- Job: seals a round cable where it enters a plug, to IP65, and grips it against a tug.
- Cable: 6.2 mm across, smooth jacket.
- Seat: bore of 8.6 mm from its floor, z = 0, to its mouth at z 4.4 mm. A 6.6 mm hole in the floor lets the cable through.
- Nut: screws on over the seat. Inside it a cone narrows from 9 mm at z 7 to 6.6 mm at z 9.2 when tight. Between seat and cone the nut's bore is about 11 mm.
- It is slid along the cable by hand and may be opened again for service.
- Near a warm motor, with oil about. 100,000 a year.

Two leaks have to be closed, one along the cable and one along the seat, and a single rubber sleeve can do both. NBR stands the oil. The shape draws straight out of a compression mould parted at the square end.

The bore equals the cable at 6.2 mm, so the bush still slides by hand. The outside is 9.1 mm, 0.5 mm over the seat. Pushed home, the 1.45 mm wall is squeezed by 0.25 mm, about 17 %, which seals before the nut is turned.

At 8.5 mm long, the bush stands 4.1 mm out of the seat and reaches into the nut's cone. Its last millimetre tapers to 7.7 mm so that it enters. The cone measures about 7.4 mm there and presses the rubber inward on the jacket, which gives the grip. The free room between seat and cone lets the rubber bulge, since it changes shape but hardly volume.

CAD program (CadQuery, mm):

```python
"""Cable bush."""

import cadquery as cq

CABLE_D = 6.2
BUSH_D = 8.6
BUSH_L = 8.5
BUSH_SQUEEZE = 0.25

# The section to revolve, from (radius, z).
half_section = [
    (CABLE_D / 2, 0),
    (BUSH_D / 2 + BUSH_SQUEEZE, 0),
    (BUSH_D / 2 + BUSH_SQUEEZE, BUSH_L - 1),
    (BUSH_D / 2 - 0.45, BUSH_L),
    (CABLE_D / 2, BUSH_L),
]

bush = cq.Workplane("XZ").polyline(half_section).close().revolve(360, (0, 0, 0), (0, 1, 0))

result = bush
```
